Between the hot body of a vacuum valve and its air cylinder stands a neck that houses the shaft's bellows. Heights are from the bonnet's outer face.
- Foot: joins a 3 mm plate that lies on the bonnet and has a 34.2 mm hole.
- A ring of 30.95 mm diameter, 5 mm high, stands on the bonnet and must centre the neck.
- Bellows: 29 mm outside. Drawn out, its cap reaches 49.4 mm.
- Cylinder: a 30.95 mm pilot, 2 mm long, and six M4 threads on a 43 mm circle. Its face may lie up to 92 mm high.
- The bellows' outer side must breathe.
- Air force: up to 1,660 N along the axis.
- Heat: the body bakes at 200 °C in a jacket. The cylinder stands in air at 25 °C, sheds about 0.2 W/K and should stay near 60 °C.
- 400 a year.

The neck should carry force but little heat, so I turn it from 304, a poor conductor, with a 0.5 mm wall. A 2 mm wall, 207 mm² of section over 45.5 mm, would pass 16 x 0.000207 / 0.0455 = 0.073 W/K. That alone would put the cylinder at 25 + 175 x 0.073 / 0.273 = 72 °C. The steel shaft, at 18 W/mK, adds up to 0.027 W/K: between its bush and the piston it is 12 mm thick for 24 mm and 10 mm thick for 36.5 mm. Together they would make 25 + 175 x 0.1 / 0.3 = 83 °C and miss the target by up to 23 °C. Even a 1 mm wall would leave 25 + 175 x 0.065 / 0.265 = 68 °C. So the tube is turned down to 32 mm outside from 6 mm high up to the flange, last of all and with a mandrel in the finished bore. Its 49 mm² over 42.5 mm passes 0.019 W/K, and with the shaft the cylinder comes to 25 + 175 x 0.046 / 0.246 = 58 °C; 1,660 N makes 34 MPa there. The temperature is still to be tested.

One 31 mm bore does three jobs: it fits the ring below and the cylinder's pilot above, and leaves the bellows 1 mm all round. It is finished after the foot is welded, so both ends stay in line.

The top face is at 53 mm. The cylinder's pilot then reaches down to 51 mm, 1.6 mm clear of the cap.

The foot steps down to 34 mm and stops 1.5 mm above the plate's underside, which leaves room for the weld below the surface. At that step 1,660 N on 153 mm² is 11 MPa.

A 51 mm flange, 4.5 mm thick, takes the six screws. A 2 mm side hole lets the bellows breathe.

The part in FreeCAD (millimetres):

```python
"""Neck."""

import math

import FreeCAD as App
import Part
from FreeCAD import Vector

NECK_PLATE_T = 3
NECK_D = 35
NECK_WAIST_D, NECK_WAIST_AT = 32, 6  # a thin wall keeps the body's heat from the cylinder; turned last, on a mandrel
NECK_L = 53
NECK_FLANGE_D = 51
NECK_FLANGE_T = 4.5
NECK_CIRCLE, NECK_SCREWS = 43, 6
NECK_BORE, NECK_SPIGOT, VENT_D, VENT_AT = 31, 34, 2, 38
NECK_SUNK = 1.5  # the neck's weld lies in this step under the plate; the bore is finished afterwards
SCREW = {3: (5.5, 2.5, 3.4), 4: (7, 3, 4.5)}

spigot = Part.makeCylinder(NECK_SPIGOT / 2, NECK_PLATE_T - NECK_SUNK, Vector(0, 0, NECK_SUNK))
tube = Part.makeCylinder(NECK_D / 2, NECK_WAIST_AT - NECK_PLATE_T, Vector(0, 0, NECK_PLATE_T))
waist = Part.makeCylinder(NECK_WAIST_D / 2, NECK_L - NECK_FLANGE_T - NECK_WAIST_AT, Vector(0, 0, NECK_WAIST_AT))
flange = Part.makeCylinder(NECK_FLANGE_D / 2, NECK_FLANGE_T, Vector(0, 0, NECK_L - NECK_FLANGE_T))
neck = spigot.multiFuse([tube, waist, flange]).removeSplitter()

cuts = [Part.makeCylinder(NECK_BORE / 2, NECK_L + 2, Vector(0, 0, -1))]
for i in range(NECK_SCREWS):
    angle = 2 * math.pi * i / NECK_SCREWS
    x, y = NECK_CIRCLE / 2 * math.cos(angle), NECK_CIRCLE / 2 * math.sin(angle)
    cuts.append(Part.makeCylinder(SCREW[4][2] / 2, NECK_L + 2, Vector(x, y, -1)))
# the bellows breathes here
cuts.append(Part.makeCylinder(VENT_D / 2, NECK_D, Vector(0, 0, VENT_AT), Vector(0, -1, 0)))

result = neck.cut(cuts).removeSplitter()
Part.show(result)
```
